Needed: the car-side half of a right-hand mecanum wheel. It takes the motor's torque and holds nine rollers while the wheel is put together.

Coordinates: z along the axle toward the car, z = 0 at the wheel's middle plane, roller 1 on +x.

- Rollers: 40° apart at 24.8 mm radius, tilted 45°; the ends toward the car lean anticlockwise seen from the car. Pins 2 × 30 mm, steel. Barrels 25 mm long, 11.4 mm thick in the middle, 8.6 at the ends; cores 25.4 mm with 0.45 mm end play. Tread radius 30.5 mm.
- The pins must stand by themselves until the outer half closes on them.
- Outer half: meets at z = 0, with 2 mm dowels, 2 mm long, at (11, 0) and (−9.5, 0).
- Four 2.2 × 13 mm screws at 13 mm radius, at 45°, 135° and so on; heads seat at z = 7.5.
- Motor coupling: 6 mm hexagon from z = 1.5 to 7.5, then an 8.5 mm shoulder. A 2.2 mm screw runs through.
- Screw heads on the car begin at z = 18.6.
- 0.08 N·m stalled; 5 N at the tread.
- 6,000 a year.

Assembly sets the main detail here: nine tilted pins must stay put with nothing above them. Their slots are 1.92 mm wide, so each grips its 2 mm pin by 0.08 mm, and the mouths are widened to start the pins. ABS yields enough for that push. The slots open toward the middle plane, so a two-plate injection mould draws them straight. They end 15.5 mm from the roller's middle and the outer half's at 15.15 mm, which leaves 30.65 mm, because stock pins to ISO 2338 may be 30.5 mm long. The 0.15 mm to spare is for the scatter of the two mouldings. Slots that end at 15 mm leave only 30.15 mm, and a pin 0.35 mm too long for them keeps the halves from closing.

The coupling's shoulder stops at z = 7.5, but the lobes must reach farther to enclose the pins. The centre is therefore a recess, 35 mm wide, in a rim that ends at z = 15. That leaves 3.6 mm to the screw heads on the car. The recess also takes the wheel's own screw heads.

The floor is 1.8 mm thick. A boss of 5.2 mm radius behind it gives the hexagon its full 6 mm of depth and 1.6 mm of wall at the corners. The socket has 0.2 mm of play, so the wheel slides on by hand. Smaller bosses carry the screw and dowel holes.

The part in CadQuery (millimetres):

```python
"""Inner flange right."""

import math
import cadquery as cq

WHEEL_R = 30.5
ROLLERS, ROLLER_ANGLE = 9, 45
ROLLER_PITCH_R = 24.8
ROLLER_L, ROLLER_END_R = 25, 4.3
CORE_L = 25.4
END_PLAY = 0.45
SEAT_GAP, SEAT_MOUTH = 0.7, 2  # between the tyre's end and the flange; from the roller's middle to where its seat begins
PIN_D = 2
PIN_L = 30
PIN_OVER = 0.5  # by which a pin to ISO 2338 may be too long
PIN_GRIP = 0.08
PIN_LEAD_IN = 0.6
LOBE_ROWS = [  # height over the middle plane, then (degrees from the roller's middle, radius) round one lobe
    (7, [(11, 19.3), (22, 21.6), (24, 25), (26.3, 27), (29.7, 26.3), (34, 22.7), (42, 19.7)]),
    (8.5, [(11, 20.2), (19, 23.2), (20.2, 27.2), (24, 28.9), (29.5, 27.8), (35.5, 24), (43, 20.9)]),
    (10.2, [(11, 21.5), (15.5, 24.6), (17, 28.2), (22, 29.6), (29, 28.5), (37, 25.2), (44, 22.2)]),
    (12, [(11, 22.6), (13.6, 25.2), (15.6, 28.2), (21, 29.7), (28.5, 28.7), (37.5, 25.7), (45, 23.2)]),
    (13.5, [(11, 22), (14.2, 24.4), (16.5, 27.2), (21.4, 28.8), (28.3, 27.9), (36.5, 25), (44, 22.5)]),
    (14.5, [(11, 20.8), (16, 22.8), (18.8, 25.4), (23, 26.9), (28, 26.3), (34.8, 23.8), (42.5, 21.2)]),
    (15, [(11, 19.8), (18.5, 20.8), (21.8, 22.6), (25, 23.8), (28.4, 23.5), (33.4, 21.9), (41.5, 20.1)]),
]
RIM_FOOT = LOBE_ROWS[0][0]
RIM_FACE = LOBE_ROWS[-1][0]
LOBE_CORE = (21.9, 32, 4.8, 3, 12.8)  # pocket under each lobe: radius, degrees, length, width, top
DRUM_R, WALL = 16.6, 1.8
RECESS_R = 17.6
RECESS_Z = 7.5
BOSS_R, BOSS_D, DOWEL_D = 13, 5, 2
DOWEL_SPOTS = [(11, 0), (-9.5, 0)]  # unlike, so that the flanges close one way only
COUPLING_HEX = 6
COUPLING_HEX_L = 6
HUB_BORE, MOULDED_PLAY = 2.5, 0.2  # play between two moulded pieces
MOULD_DRAFT, PIN_DRAFT, ROOT_R = 1, 0.7, 0.5


def turned(corners):
    """The solid that (radius, z) or (radius, z, fillet) corners make when revolved about z."""
    points = [c[:2] for c in corners]
    profile = cq.Sketch().polygon([*points, points[0]])
    for x, y, radius in (c for c in corners if len(c) > 2):
        profile = profile.reset().vertices(cq.selectors.NearestToPointSelector((x, y, 0))).fillet(radius)
    return cq.Workplane("XZ").placeSketch(profile.reset()).revolve(360, (0, 0, 0), (0, 1, 0))


def lobed(z, lobe):
    """The rim's outline at one height."""
    points = []
    for k in range(ROLLERS):
        for a, r in lobe:
            angle = math.radians(a + k * 360 / ROLLERS)
            points.append(cq.Vector(r * math.cos(angle), r * math.sin(angle), z))
    return cq.Wire.assembleEdges([cq.Edge.makeSpline(points, periodic=True, parameters=list(range(len(points) + 1)))])


def turn(degrees):
    return cq.Location((0, 0, 0), (0, 0, 1), degrees)


def roller_place(k):
    return turn(k * 360 / ROLLERS) * cq.Location((ROLLER_PITCH_R, 0, 0), (1, 0, 0), -ROLLER_ANGLE)


def pin_socket():
    """The slot in a lobe that takes a pin's end; its walls grip the pin. It is open along the axle, so the mould draws straight
    and the two flanges trap the pin, and its mouth widens on all three sides."""
    half, lean = (PIN_D - PIN_GRIP) / 2, math.radians(ROLLER_ANGLE)

    def spot(along, across):
        return (along * math.sin(lean) - across * math.cos(lean), along * math.cos(lean) + across * math.sin(lean))

    tip, back = PIN_L / 2 + PIN_OVER, PIN_D / 2  # the slots that grip also take a long pin's surplus
    mouth, roof, heel = spot(CORE_L / 2 - 1, back), spot(tip, back), spot(tip, -back)
    foot = RIM_FOOT - 1
    throat, flare = -PIN_D / 4, -PIN_D / 4 - 2 * PIN_LEAD_IN
    side = [(half + PIN_LEAD_IN, -PIN_L / 2), (half + PIN_LEAD_IN, flare), (half, throat), (half, PIN_D)]
    walls = cq.Workplane("XY").polyline([*side, *[(-x, y) for x, y in reversed(side)]]).close().extrude(PIN_L)
    return (
        cq.Workplane("YZ", origin=(ROLLER_PITCH_R - PIN_D, 0, 0))
        .polyline([mouth, roof, heel, (heel[0] + 2 * PIN_LEAD_IN, foot), (mouth[0], foot)])
        .close()
        .extrude(2 * PIN_D)
        .intersect(cq.Workplane(obj=walls.val().moved(roller_place(0) * turn(180))))
        .val()
    )


def lobe_pockets():
    radius, degrees, length, width, top = LOBE_CORE
    return (
        cq.Workplane("XY", origin=(0, 0, RIM_FOOT - 1))
        .polarArray(radius, degrees, 360, ROLLERS)
        .slot2D(length, width)
        .extrude(top - RIM_FOOT + 1, taper=3)
    )


def roller_seat():
    """Room for a roller's end, open toward the middle plane. It widens from its end face as the barrel does."""
    def section(r, z):
        return (
            cq.Workplane("XY", origin=(0, 0, z))
            .moveTo(r, 0)
            .threePointArc((0, -r), (-r, 0))
            .lineTo(-r - 0.15, r)
            .lineTo(r + 0.15, r)
            .close()
            .val()
        )

    end, r = (CORE_L + END_PLAY) / 2, ROLLER_END_R + SEAT_GAP
    swell = 2 * (WHEEL_R - ROLLER_PITCH_R - ROLLER_END_R) / (ROLLER_L / 2)
    return cq.Solid.makeLoft([section(r + swell * (end - SEAT_MOUTH), SEAT_MOUTH), section(r, end)], True)


def rim():
    """The nine-lobed ring of a right-hand wheel's flanges."""
    ring = cq.Solid.makeLoft([lobed(z, lobe) for z, lobe in LOBE_ROWS])
    seat, socket = roller_seat(), pin_socket()
    ring = ring.cut(*[seat.moved(roller_place(k)) for k in range(ROLLERS)])
    ring = ring.cut(*[socket.moved(turn(k * 360 / ROLLERS)) for k in range(ROLLERS)])
    return cq.Workplane(obj=ring).cut(lobe_pockets())


def post(radius, height):
    """A drafted boss that stands on z = 0 and blends into the web at its root."""
    root = radius + height * math.tan(math.radians(MOULD_DRAFT))
    foot = root + ROOT_R + 0.1
    return turned([(0, 0), (radius, 0), (root, height, ROOT_R), (foot, height), (foot, height + 0.3), (0, height + 0.3)])


def cored(radius, height):
    """The hole that a core pin leaves; it widens toward z = 0."""
    return cq.Workplane(obj=cq.Solid.makeCone(radius + height * math.tan(math.radians(PIN_DRAFT)), radius, height))


def make_inner_flange_right():
    floor = RECESS_Z - WALL
    drum = turned([(0, floor), (DRUM_R - WALL, floor, ROOT_R + 0.2), (DRUM_R - WALL + 0.2, 0), (DRUM_R - 0.1, 0), (DRUM_R + 0.05, floor, ROOT_R),
                   (RECESS_R + 0.4, floor), (RECESS_R + 1.3, RIM_FOOT), (0, RIM_FOOT)])
    recess = turned([(0, RECESS_Z), (RECESS_R - 0.3, RECESS_Z, 0.8), (RECESS_R, RIM_FACE - 0.6), (RECESS_R + 0.9, RIM_FACE + 0.3), (0, RIM_FACE + 0.3)])
    flange = rim().union(drum).cut(recess).union(post(5.2, floor))  # the rim holds the nine pins at their angle while the outer flange goes on

    for k in range(4):
        angle = math.radians(45 + 90 * k)
        spot = (BOSS_R * math.cos(angle), BOSS_R * math.sin(angle), 0)
        flange = flange.union(post(BOSS_D / 2, floor).translate(spot)).cut(cored(1.2, RECESS_Z).translate(spot))
    for x, y in DOWEL_SPOTS:
        flange = flange.union(post(DOWEL_D, floor).translate((x, y, 0))).cut(cored(DOWEL_D / 2 + 0.03, floor).translate((x, y, 0)))

    across_flats = COUPLING_HEX + MOULDED_PLAY
    coupling = (
        cq.Workplane("XY", origin=(0, 0, RECESS_Z - COUPLING_HEX_L))
        .polygon(6, across_flats / math.cos(math.pi / 6))
        .workplane(offset=COUPLING_HEX_L)
        .polygon(6, (across_flats + 2 * COUPLING_HEX_L * math.tan(math.radians(MOULD_DRAFT))) / math.cos(math.pi / 6))
        .loft(ruled=True)
    )
    bore = cq.Workplane("XY").circle(HUB_BORE / 2).extrude(RECESS_Z)
    return flange.cut(coupling).cut(bore)


result = make_inner_flange_right()
```
